One design must serve a robot's left shoulder, right shoulder and neck: 120 a year. It holds the two bearings of a spindle on a printed frame.

Datum: the frame's face, z outward. The bearings, 25 × 32 × 4, lie at z 2 to 6 and 10.5 to 14.5, and may have 0.1 mm of end play. They go in from the frame's side. The frame has M3 threads 23 mm to each side of the axis. The covers leave a 38.5 mm opening.

In the shoulders an arm's lead comes in between the bearings, 45° ahead of straight down, with the screws level. Its plug is 9.5 × 3.8. A web on the spindle, reaching 15.5 mm from the axis, must be stopped 34° to each side of the lead, against 1.4 N m.

Snatching up the robot by an arm loads the outer bearing with up to 427 N and the inner with 372 N.

Both bearings must share one axis, so a single 32.02 mm bore holds them. It is turned in one chucking with the lip, the snap ring's groove and the flange's face, in 6061 aluminium. The lip stops the outer bearing, and a 1.2 mm snap ring behind the inner one leaves the 0.1 mm of play.

The body is 37 mm across: 2.5 mm of wall, and 0.75 mm clear of the covers. Two ears on a 3 mm flange take the screws.

The lead's window is 11 × 4.5 mm, which passes the plug flat. At 29° to each side of it are holes reamed to 2.48 mm for pressed 2.5 mm dowels, whose half width of 1.25 mm adds the other 5°. They stop the web at about 14.6 mm radius, with 1,400 / 14.6 = 96 N.

The right shoulder mirrors the left, so there are two windows and four dowel holes, and one part suits every place. It is anodised black.

The model, in FreeCAD:

```python
"""Joint housing. One bore holds both outer rings, between a lip and a snap ring. It has a window and two dowel holes for either hand.

z = 0 lies 1.5 mm outward from the frame's face, which is at z = -1.5. In the shoulders -y is straight down.
"""

import math
import FreeCAD as App
import Part
from FreeCAD import Vector

M3_CLEAR = 3.4
JOINT_BEARING = (25, 32, 4, 27.1)
JOINT_SEAT, END_PLAY, JOINT_EDGE = JOINT_BEARING[1] + 0.02, 0.1, 0.3  # the seat is H7
SPINDLE_START, BEARING_GAP = 0.5, 4.5
GAP_START = SPINDLE_START + JOINT_BEARING[2]
GAP_END = GAP_START + BEARING_GAP
JOURNAL_END = GAP_END + JOINT_BEARING[2]
HOUSING_D = 37
HOUSING_START = -1.5
HOUSING_END = JOURNAL_END + END_PLAY + 1
HOUSING_MOUTH = 30
FLANGE = 3
FLANGE_EAR = 4
FLANGE_HOLES = [(-23, 0), (23, 0)]
SNAP_RING, SNAP_GROOVE = (29.2, 33.2, 1.2), 1.3  # flat wire snap ring SB32: bore, outside as fitted, thickness; the groove's width
LEAD_ANGLE, LEAD_WINDOW, WINDOW_CORNER = 45, 11, 1.5  # the window between the bearings, ahead of straight down: it passes a bus plug of 9.5 x 3.8 x 6.5
STOP_ANGLES = (LEAD_ANGLE - 29, LEAD_ANGLE + 29)
DOWEL = (2.5, 5)
DOWEL_HOLE = DOWEL[0] - 0.02  # reamed under size: a press fit for an ISO 2338 m6 dowel
UP = Vector(0, 0, 1)
BACK = Vector(0, 1, 0)


def turned(outline):
    """The outline of (r, z) revolved about z."""
    points = [Vector(r, 0, z) for r, z in outline]
    return Part.Face(Part.makePolygon(points + points[:1])).revolve(Vector(), UP, 360)


def flange_outline():
    """The joint housing's flange: two ears on tangents to its body."""
    body, ear, x = HOUSING_D / 2, FLANGE_EAR, FLANGE_HOLES[-1][0]
    cos = (body - ear) / x
    sin = math.sqrt(1 - cos**2)
    z = HOUSING_START
    ear_x, ear_y = x + ear * cos, ear * sin
    body_x, body_y = body * cos, body * sin
    edges = [
        Part.Arc(Vector(ear_x, -ear_y, z), Vector(x + ear, 0, z), Vector(ear_x, ear_y, z)),
        Part.LineSegment(Vector(ear_x, ear_y, z), Vector(body_x, body_y, z)),
        Part.Arc(Vector(body_x, body_y, z), Vector(0, body, z), Vector(-body_x, body_y, z)),
        Part.LineSegment(Vector(-body_x, body_y, z), Vector(-ear_x, ear_y, z)),
        Part.Arc(Vector(-ear_x, ear_y, z), Vector(-x - ear, 0, z), Vector(-ear_x, -ear_y, z)),
        Part.LineSegment(Vector(-ear_x, -ear_y, z), Vector(-body_x, -body_y, z)),
        Part.Arc(Vector(-body_x, -body_y, z), Vector(0, -body, z), Vector(body_x, -body_y, z)),
        Part.LineSegment(Vector(body_x, -body_y, z), Vector(ear_x, -ear_y, z)),
    ]
    return Part.Face(Part.Wire([e.toShape() for e in edges]))


def housing_bore():
    """Radius and z along the joint housing's bore, from its flange to its lip."""
    r, c, groove, lip = JOINT_SEAT / 2, JOINT_EDGE, SPINDLE_START - SNAP_RING[2], JOURNAL_END + END_PLAY
    return [(r + c, HOUSING_START), (r, HOUSING_START + c), (r, groove), (SNAP_RING[1] / 2, groove), (SNAP_RING[1] / 2, groove + SNAP_GROOVE), (r, groove + SNAP_GROOVE), (r, lip),
        (HOUSING_MOUTH / 2, lip), (HOUSING_MOUTH / 2, HOUSING_END)]


r, c = HOUSING_D / 2, JOINT_EDGE
housing = turned([(0, HOUSING_START), (r, HOUSING_START), (r, HOUSING_END - c), (r - c, HOUSING_END), (0, HOUSING_END)])
housing = housing.fuse(flange_outline().extrude(UP * FLANGE)).removeSplitter()
housing = housing.cut(turned([(0, HOUSING_START), *housing_bore(), (0, HOUSING_END)]))

for x, y in FLANGE_HOLES:
    housing = housing.cut(Part.makeCylinder(M3_CLEAR / 2, FLANGE, Vector(x, y, HOUSING_START)))

# the window and the dowel hole straight down, to be turned about z toward +x or -x
window = Part.makeBox(LEAD_WINDOW, r / 2, BEARING_GAP, Vector(-LEAD_WINDOW / 2, -r, GAP_START))
window = window.makeFillet(WINDOW_CORNER, [e for e in window.Edges if e.BoundBox.YLength > 1])
stop_hole = Part.makeCylinder(DOWEL_HOLE / 2, r / 2 + 1, Vector(0, -r - 1, (GAP_START + GAP_END) / 2), BACK)
for s in (1, -1):
    housing = housing.cut(window.rotated(Vector(), UP, s * LEAD_ANGLE))
    for angle in STOP_ANGLES:
        housing = housing.cut(stop_hole.rotated(Vector(), UP, s * angle))

result = housing.removeSplitter()
Part.show(result)
```
